- Protects the lens of a small quadcopter's camera when it lands upside down.
- Datum: middle of the camera's tilt axis, x forward, y left, z up, mm.
- Two chassis cheeks have their outer faces at y ±12 at the height of the axis, leaning in by 0.7° toward the top. An M2 button screw on each side, on the axis, passes through this part and the cheek into the camera.
- The camera tilts from 0 to 30° up. Its lens is 14 across, with a 0.4 bevel round its front edge, and reaches 9.4 ahead of the axis.
- The pilot turns this part by hand about the same screws. It must stay out of the picture when set square to the lens.
- Worst load: 25 N on the top.
- 20,000 a year, indoors and outdoors, dry.

An arch over the lens needs only the two screws that are already there. Its ears have a radius of 3.2 round 2.2 mm holes and lie against the cheeks, 1.5 thick.

The lens's front corner swings on a radius of √(9.4² + 6.6²) = 11.5. The underside of the crown lies 13.2 above the axis, which leaves 1.7 mm at every tilt. The front edge ends 9.1 ahead of the axis, just behind the lens's front at 9.4, so it stays out of the view.

The legs are about 4 mm wide, and the crown is 1.5 to 2 mm thick ahead of a notch in its rear edge. Glass-filled nylon suits the blow, but the arch should be tested at 25 N.

It is moulded over a core that stands inside the arch, with a slide on each side for the screw hole.

CAD program (FreeCAD, mm):

```python
"""Hood. The origin is the quadcopter's own: the camera's tilt axis lies at x 34.2, z 47.6."""

from math import radians, tan
import FreeCAD as App
import Part
from FreeCAD import Vector

DRAFT = 0.7
SLOPE = tan(radians(DRAFT))
SIDES = (1, -1)
M2_CLOSE = 2.2
FRAME_PARTING = 32
WALL_OUT = 12
PIVOT_X, PIVOT_Z = 34.2, 47.6
HOOD_T, HOOD_EAR_R, HOOD_FRONT, HOOD_BACK, HOOD_KNEE = 1.5, 3.2, 44, 30, 54.4
HOOD_ARCH_FRONT = [(9, 59.4), (6.8, 61.2), (5.4, 61.2), (3.8, 62.2)]
HOOD_ARCH_BACK = [(9, 59.4), (6.8, 60.6), (5, 61), (3.8, 63.8)]
HOOD_ROOF = [(7.8, 58.4), (3.2, 60.8)]
HOOD_SIDE = [(37.6, 51.2), (38.3, HOOD_KNEE), (39.2, 56.8), (43, 59.4), (43.3, 61), (43, 65), (34.8, 65), (34.2, 60.4), (35.2, 58.2), (34.2, 53.8), (33.2, 51.4)]
HOOD_NOTCH = [(33, 3.4), (35.2, 3.2), (38.4, 1.8), (38.8, 0)]


def both_sides(half):
    """A closed outline from its half at positive y."""
    return [*half, *((x, -y) for x, y in reversed(half) if y), half[0]]


def wall_y(y, z, way):
    """Where a drafted face of a cheek or leg lies at height z, if it lies at y at the tilt axis; way is 1 for a face that leans in toward the top."""
    return y + way * SLOPE * (PIVOT_Z - FRAME_PARTING - abs(z - FRAME_PARTING))


def arch(x, leg, knee, top):
    """The closed outline of an arch across the hood at x."""
    low = PIVOT_Z - HOOD_EAR_R - 1
    half = [*((wall_y(leg, z, 1), z) for z in (low, knee)), *top]
    points = [Vector(x, s * y, z) for s in SIDES for y, z in half[::s]]
    return Part.makePolygon(points + points[:1])


def hood_blank():
    """The hood without its two screw holes."""
    hood = Part.makeLoft([arch(x, WALL_OUT + HOOD_T, HOOD_KNEE, top) for x, top in ((HOOD_FRONT, HOOD_ARCH_FRONT), (HOOD_BACK, HOOD_ARCH_BACK))], True, True)

    inside = Part.Face(arch(-HOOD_FRONT, WALL_OUT, HOOD_KNEE - 0.4, HOOD_ROOF))
    hood = hood.cut(inside.extrude(Vector(2 * HOOD_FRONT, 0, 0)))

    y = -2 * WALL_OUT
    front, back = [(PIVOT_X + s * HOOD_EAR_R, PIVOT_Z) for s in SIDES]
    points = [Vector(x, y, z) for x, z in (front, *HOOD_SIDE, (back[0] + 0.2, PIVOT_Z + 1), back)]
    edges = [Part.LineSegment(a, b).toShape() for a, b in zip(points, points[1:])]
    edges.append(Part.Arc(points[-1], Vector(PIVOT_X, y, PIVOT_Z - HOOD_EAR_R), points[0]).toShape())
    side = Part.Face(Part.Wire(edges))
    hood = hood.common(side.extrude(Vector(0, 4 * WALL_OUT, 0)))

    notch = Part.Face(Part.makePolygon([Vector(x, y, HOOD_KNEE) for x, y in both_sides(HOOD_NOTCH)]))
    return hood.cut(notch.extrude(Vector(0, 0, 12)))


def make_hood():
    hole = Part.makeCylinder(M2_CLOSE / 2, 4 * WALL_OUT, Vector(PIVOT_X, -2 * WALL_OUT, PIVOT_Z), Vector(0, 1, 0))
    return hood_blank().cut(hole).removeSplitter()


result = make_hood()
Part.show(result)
```
